Design the front of a pair of cheap full-rim eyeglasses for adults: it carries two lenses, rests on the nose and holds both arms. Datum: the foremost point of the face's sphere, mid-front; x sideways, y back, z up.

- Lenses: centred at x ±35.4, about 52 x 42 mm in view, 1.8 mm thick. Their mid-surface is a sphere of radius 257.8 about y 260. The edge is a V, 60 degrees in front and 49 behind, for a 0.5 mm groove.
- Hinge pivots: x ±62.9, y 18.5, z 17. Each metal hinge foot is 3.6 wide and 1.5 thick, waisted to 2.4, and ends at y 11.6.
- Arm ends: 6.8 high, 2.5 to 6.9 outboard of the pivot; they stop against you at y 15.
- Trim: a 4.8 x 2.8 plate at x ±64.5, z 16.4, with two 0.85 pins reaching 1.6 behind the face.

Each arm may be pulled outward with 2 N, 100 mm behind its pivot. Expect 70 °C and sweat. The case allows 155 x 55 mm. We need 200,000 a year.

One polycarbonate moulding does every job here and holds its shape at 70 °C. It is moulded round both hinge feet, so their waists lock in without screws.

The rims are 4 mm deep, 3.1 mm wide above the lens and 2.1 below. With rounded edges their joint section modulus is about 12 mm³, so 2 N gives 2 x 114 / 12 = 19 MPa, well under the yield of about 60. The bridge is 6.4 x 4.3 mm at its middle, and its hollow back runs out on the rims without a step.

The end pieces finish in a flat face at y 15, which the arms press on. The trim sits in a 0.3 mm recess; its pin holes are 1 mm wide for glue and stop 1 mm short of the hinge foot.

The nose pads are splayed 25 degrees to lie on the nose. The outer wall has 1 degree of draft for a front-to-back pull. The lens groove is an undercut all round, so it is milled after moulding.

CAD program (CadQuery, mm):

```python
"""Front."""

from math import asin, cos, radians, sin, sqrt, tan
import cadquery as cq

EYE_X, EYE_Z = 35.4, 23
EYE = [(-25.8, 8.2), (-23.4, 15), (-14.6, 19.1), (-5.5, 20.5), (3.5, 20.9), (12.7, 20.3), (19, 18.7), (24.6, 13.6), (26, 6),
       (24.4, -7), (19.2, -16.2), (11, -20.1), (0.8, -20.9), (-8.4, -20), (-15.8, -17.2), (-20.6, -12.5), (-24.8, -0.3)]
BROW = [(-29.2, 16.6), (-20.5, 20.3), (-5.4, 23.7), (3.6, 24), (22, 22.7), (34.7, 20.6)]
CHEEK = [(34.7, 13.5), (32.1, 11.3), (31, 9.1), (30.2, 5.3), (27.5, -6.9), (23.1, -15.9), (17.2, -20.4), (0.7, -23),
         (-16.1, -19.9), (-24.1, -12.2), (-28.8, -0.2), (-30.3, 5.2)]
KEYHOLE = (-29.4, 7.8)
CORNER_R = 1.4
FACE_R = 260  # front, back and lenses lie on spheres about one centre
RIM_DEPTH = 4
FRONT_EDGE_R, BACK_EDGE_R = 0.9, 0.6
DRAFT, OUTLINE_Y = 1, 6  # the outer wall has its drawn size at this depth, and narrows toward the back
LENS_T, LENS_DEPTH = 1.8, 2.2  # thickness, and its middle behind the rim's face
GROOVE = 0.5
FRONT_FLANK = 60
BACK_FLANK = 49
TRACE_POINTS = 48  # round the lens
PAD_AT, PAD_LEAN, PAD_SPLAY = (-28.1, 2.8, -2.5), 18, 25  # where the nose pad's face leaves the rim's wall, and its angles
PAD_ROOT = 3.9  # its width there; the pad's far edge shows through the lens
PAD_HEIGHT, PAD_R, PAD_EDGE_R, PAD_DEPTH = 5.2, 8.5, 0.7, 3.3  # it begins at this depth, just behind the lens
LUG_X, LUG_Z, LUG_BACK = 24.6, 13, 15  # the end piece's inner side, underside and stop face
LUG_H, LUG_R, LUG_DRAFT = 9.5, 4, 5
BRIDGE_TOP = [(0, 17.6), (5.9, 17.4), (8.8, 17.2)]
BRIDGE_ARCH = [(0, 11.2), (3.7, 10.6), (5.3, 9.6), (5.9, 8.4), (6.1, 7.2)]
BRIDGE_R, BRIDGE_RISE, BRIDGE_EDGE_R = 18, 1.2, 0.7
BRIDGE_T, BRIDGE_BACK_R = 4.3, 21  # its hollow back runs out on the backs of the rims without a step
STUD_AT = (29.1, 16.4)
STUD = [(-2.2, -1.1), (1.5, -1.1), (2.8, 1.8), (-2.2, 0.4)]
STUD_T, STUD_SUNK, STUD_CORNER_R = 0.8, 0.3, 0.2
STUD_PINS = [(-1.2, -0.2), (0.8, 0)]
PIN_HOLE = 1
PIN_HOLE_DEPTH = 1.9
SEAT_PLAY = 0.1
SET_BACK = 3.5
PIVOT = (62.9, LUG_BACK + SET_BACK, 17)
KNUCKLE_R = 1.8
KNUCKLE_T = 1.5
FRONT_FOOT = [(KNUCKLE_R, -4), (1.2, -4.4), (1.2, -5.2), (KNUCKLE_R, -5.6), (KNUCKLE_R, -6.9)]
FOOT_R = 0.3
CENTRE = cq.Vector(-EYE_X, FACE_R, 0)
WRAP = asin(EYE_X / FACE_R)
LENS_AXIS = cq.Vector(-sin(WRAP), cos(WRAP), 0)


def ball(depth):
    """All that lies more than depth behind the rim's face."""
    return cq.Workplane("XY", origin=CENTRE.toTuple()).sphere(FACE_R - depth)


def on_ball(x, z, depth=0):
    return cq.Vector(x, FACE_R - sqrt((FACE_R - depth) ** 2 - (x + EYE_X) ** 2 - z ** 2), z)


def across(y):
    """The sketch plane of the front at y."""
    return cq.Workplane("XZ", origin=(0, y, 0))


def at_pad(body):
    """Leans a body with the nose pad and moves it there."""
    return body.rotate((0, 0, 0), (0, 1, 0), -PAD_LEAN).translate(PAD_AT)


OPENING = cq.Edge.makeSpline([cq.Vector(x, 0, z) for x, z in EYE], periodic=True)
STUD_SEAT = on_ball(*STUD_AT)
STUD_FACE = cq.Plane(STUD_SEAT, cq.Vector(0, 0, 1).cross(STUD_SEAT - CENTRE), STUD_SEAT - CENTRE)


def groove_root(u, inset=0):
    """The point of the groove's root at u (0 to 1) round the opening, drawn in by inset."""
    along = OPENING.tangentAt(u)
    root = OPENING.positionAt(u) + along.cross(cq.Vector(0, 1, 0)) * GROOVE
    return on_ball(root.x, root.z, LENS_DEPTH) - along.cross(LENS_AXIS).normalized() * inset


def bevel():
    """A plug through the opening, with the V ridge that lens and groove share."""
    front, back = -tan(radians(FRONT_FLANK)), tan(radians(BACK_FLANK))
    inset = 2 * GROOVE

    def ring(spots):
        edge = cq.Edge.makeSpline(spots, periodic=True, parameters=list(range(len(spots) + 1)))
        return cq.Wire.assembleEdges([edge])

    steps = [(k + 0.5) / TRACE_POINTS for k in range(TRACE_POINTS)]
    section = [(front * inset, inset), (0, 0), (back * inset, inset)]
    ridge = [ring([groove_root(u, down) + LENS_AXIS * h for u in steps]) for h, down in section]
    first, last = (ring([cq.Vector(p.x, y, p.z) for p in (groove_root(u, inset) for u in steps)]) for y in (-1, LUG_BACK))
    return cq.Solid.makeLoft([first, *ridge, last], True)


def stud_plate(play=0):
    outline = (
        cq.Workplane(STUD_FACE)
        .workplane(offset=-STUD_SUNK)
        .polyline(STUD)
        .close()
        .offset2D(-STUD_CORNER_R)
        .offset2D(STUD_CORNER_R + play)
        .val()
    )
    return cq.Solid.extrudeLinear(outline, [], cq.Vector(0, -STUD_T, 0))


def nose_pad():
    """A round-topped wedge behind the rim; its face is splayed to lie flat on the side of the nose."""
    top = PAD_HEIGHT + PAD_EDGE_R
    wedge = (
        cq.Workplane("XY", origin=(0, 0, -PAD_R))
        .polyline([
            (0, 0),
            (PAD_ROOT, 0),
            (PAD_ROOT - top * tan(radians(DRAFT)), top),
            (top * tan(radians(PAD_SPLAY)), top),
        ])
        .close()
        .extrude(2 * PAD_R)
    )
    drum = cq.Workplane("ZY", origin=(2 * PAD_ROOT, PAD_HEIGHT - PAD_R, 0)).circle(PAD_R).extrude(3 * PAD_ROOT)
    pad = wedge.intersect(drum).edges("not %LINE").fillet(PAD_EDGE_R)
    return at_pad(pad).intersect(ball(PAD_DEPTH))


def bridge_hollow():
    """The room behind the bridge, which is cut from bridge and rims alike."""
    return cq.Workplane("XY", origin=(0, BRIDGE_BACK_R + BRIDGE_T - BRIDGE_RISE, 0)).cylinder(2 * EYE_Z, BRIDGE_BACK_R)


def corner(curve, end, start, stop, side=1):
    """The arc between a curve's end (0 or 1) and the line from start to stop, and the curve's parameter where it begins.

    The arc's centre lies to the right of both, or to the left with side=-1.
    """
    up, start, stop = cq.Vector(0, 0, side), cq.Vector(*start), cq.Vector(*stop)
    inward = (stop - start).normalized().cross(up)
    near, far = curve.paramAt(end), curve.paramAt(0.5)
    for _ in range(50):
        u = (near + far) / 2
        spot = curve.positionAt(u, mode="parameter")
        centre = spot + curve.tangentAt(u, mode="parameter").cross(up) * CORNER_R
        if (centre - start).dot(inward) < CORNER_R:
            near = u
        else:
            far = u
    tip = curve.endPoint() if end else curve.startPoint()
    points = [spot, centre + (tip - centre).normalized() * CORNER_R, centre - inward * CORNER_R]
    return u, cq.Edge.makeThreePointArc(*(points if end else points[::-1]))


def rim_outline():
    """The rim's outer line with its corners rounded, drawn on XY."""
    brow, cheek = (cq.Edge.makeSpline([cq.Vector(*p) for p in points]) for points in (BROW, CHEEK))
    nose = cq.Edge.makeLine(cq.Vector(*CHEEK[-1]), cq.Vector(*KEYHOLE))
    brow_start, brow_inner = corner(brow, 0, KEYHOLE, BROW[0])
    brow_end, brow_outer = corner(brow, 1, BROW[-1], CHEEK[0])
    cheek_start, cheek_outer = corner(cheek, 0, BROW[-1], CHEEK[0])
    cheek_end, cheek_inner = corner(cheek, 1, CHEEK[-1], KEYHOLE)
    _, keyhole = corner(nose, 1, KEYHOLE, BROW[0], side=-1)
    return cq.Wire.assembleEdges([
        brow.trim(brow_start, brow_end),
        brow_outer,
        cq.Edge.makeLine(brow_outer.endPoint(), cheek_outer.startPoint()),
        cheek_outer,
        cheek.trim(cheek_start, cheek_end),
        cheek_inner,
        cq.Edge.makeLine(cheek_inner.endPoint(), keyhole.startPoint()),
        keyhole,
        cq.Edge.makeLine(keyhole.endPoint(), brow_inner.startPoint()),
        brow_inner,
    ])


def rim():
    """The right half of the front: rim, end piece, nose pad and the stud's seat."""
    outline = rim_outline().rotate(cq.Vector(0, 0, 0), cq.Vector(1, 0, 0), 90)
    lug = (
        across(LUG_BACK)
        .moveTo(LUG_X + LUG_R, LUG_Z + LUG_R)
        .rect(2 * LUG_R, LUG_H - 2 * LUG_R, centered=False)
        .offset2D(LUG_R)
        .extrude(RIM_DEPTH + 2, taper=-LUG_DRAFT)
        .faces(">Y")
        .edges()
        .fillet(BACK_EDGE_R)
    )

    def off_lug(edge):
        return lug.val().distance(cq.Vertex.makeVertex(*edge.positionAt(0.5).toTuple())) > 0.01

    walls = cq.Solid.makeLoft([
        outline.scale(1 - (y - OUTLINE_Y) * tan(radians(DRAFT)) / EYE_Z).translate(cq.Vector(0, y, 0))
        for y in (-1, LUG_BACK + 1)
    ])
    opening = cq.Solid.extrudeLinear(cq.Wire.assembleEdges([OPENING]), [], cq.Vector(0, LUG_BACK, 0))
    part = cq.Workplane(obj=walls).intersect(ball(0)).cut(ball(RIM_DEPTH).cut(lug)).cut(opening)
    part = part.faces("%SPHERE").faces("<Y").edges().fillet(FRONT_EDGE_R)
    part = part.faces("%SPHERE").faces(">Y").edges().filter(off_lug).fillet(BACK_EDGE_R)
    part = part.cut(bridge_hollow().translate((-EYE_X, 0, 0)))

    # the pad's face runs on across the rim's corner
    beyond = cq.Workplane("YZ").rect(4 * EYE_Z, 4 * EYE_Z).extrude(-2 * EYE_Z).rotate((0, 0, 0), (0, 0, 1), -PAD_SPLAY)
    part = part.cut(at_pad(beyond)).union(nose_pad())

    pins = (
        across(STUD_SEAT.y + PIN_HOLE_DEPTH)
        .center(*STUD_AT)
        .pushPoints(STUD_PINS)
        .circle(PIN_HOLE / 2)
        .extrude(RIM_DEPTH)
    )
    return part.cut(stud_plate(SEAT_PLAY)).cut(pins)


def bridge():
    """An arched bar that bows forward; its ends run into the rims and leave a crease on each side."""
    top, arch = ([(-x, z) for x, z in half[:0:-1]] + half for half in (BRIDGE_TOP, BRIDGE_ARCH))
    bow = cq.Workplane("XY").center(0, BRIDGE_R - BRIDGE_RISE).circle(BRIDGE_R).extrude(EYE_Z)
    return (
        across(2 * RIM_DEPTH)
        .spline(top)
        .lineTo(top[-1][0], arch[-1][1])
        .lineTo(*arch[-1])
        .spline(arch[::-1])
        .lineTo(top[0][0], arch[0][1])
        .close()
        .extrude(3 * RIM_DEPTH)
        .intersect(bow)
        .cut(bridge_hollow())
        .faces("%CYLINDER")
        .edges()
        .filter(lambda e: abs(e.Center().x) < 1)  # the long edges, over and under the bar
        .fillet(BRIDGE_EDGE_R)
        .cut(ball(RIM_DEPTH).translate((EYE_X, 0, 0)))
    )


def front_body():
    half = rim().translate((EYE_X, 0, 0))
    return half.union(half.mirror("YZ")).union(bridge())


def front_hinge_blank():
    """One eye on a waisted foot, which the end piece is moulded round."""
    return (
        cq.Workplane("XY", origin=(0, 0, -KNUCKLE_T / 2))
        .moveTo(KNUCKLE_R, 0)
        .threePointArc((0, KNUCKLE_R), (-KNUCKLE_R, 0))
        .polyline([(-x, y) for x, y in FRONT_FOOT] + FRONT_FOOT[::-1], includeCurrent=True)
        .close()
        .extrude(KNUCKLE_T)
        .edges("|Z")
        .edges("not >Y")
        .fillet(FOOT_R)
    )


# A maker strips the groove off the core; this shop's moulds strip only 0.25, so it is milled
groove = cq.Workplane(obj=bevel()).cut(ball(LENS_DEPTH + LENS_T / 2)).translate((EYE_X, 0, 0))
foot = front_hinge_blank().translate(PIVOT)
front = front_body()
for tool in (groove, foot, groove.mirror("YZ"), foot.mirror("YZ")):
    front = front.cut(tool)

result = front
```
